- Holds the free end of a fixed 2 mm hardened gear pin in a glass-filled plastic gear cover, and is the end stop for the gear turning on that pin.
- Pin: reaches 1.7 mm past the bush's inner face, which is the datum. The cover is lowered over two such pins at once, without a view of them.
- Cover: a blind hole, 4 mm across, ends 2 mm beyond the datum; the plastic starts 0.3 mm beyond it.
- Gear: its end is up to 5 mm across and stands 0.2 mm off the datum face.
- About 130 N from the pin when the servo stalls. Warm and greased.
- Two per servo, 40,000 a year.

On bare plastic the pin would press with 130 / (2 × 1.2) = 54 MPa over the length that really bears, and warm plastic creeps under that. A brass bush spreads the same load over 4 × 1.4 mm of plastic, about 23 MPa. It also gives the steel gear a face to rub on.

I turn it from C360 rod, which suits small parts in this number. The bore is 2.03 mm, just free on the pin. A countersink of 2.6 mm at the inner face finds the pins as the cover comes down; it costs about 0.3 mm of bearing length, and I accept that. The outside is 4.04 mm over its knurl, to bite into the 4 mm hole, with a 0.3 mm chamfer at the leading end. It is 2 mm long, reaches the end of the hole and stands 0.3 mm proud, so the gear never touches plastic.

The part in build123d (millimetres):

```python
"""Small bush."""

from build123d import *

LEAD_IN = 0.3
PINIONS = {1: (2, 5.3, 4.5, 4.43, 3.4, 0.3), 2: (2, 5.4, 5.2, 5.13, 3.9, 0.2), 3: (3, 4.9, 7, 6.1, 4.6, 2.6), 4: (3, 9.6, 7.8, 6.7, 5.5, 3.1)}
RUNNING_PLAY = 0.03
PRESS_FIT = 0.02
BUSH_WALL = 1
BUSH_L = {2: 2, 3: 3}  # by pin
UP = (Align.CENTER, Align.CENTER, Align.MIN)
pin_d = PINIONS[1][0]

with BuildPart() as bush:
    Cylinder(pin_d / 2 + BUSH_WALL + PRESS_FIT, BUSH_L[pin_d], align=UP)
    chamfer(bush.edges().group_by(Axis.Z)[-1], LEAD_IN)
    with Locations(Plane.XY.rotated((180, 0, 0))):
        CounterSinkHole((pin_d + RUNNING_PLAY) / 2, pin_d / 2 + LEAD_IN, BUSH_L[pin_d], 90)

result = bush.part
```
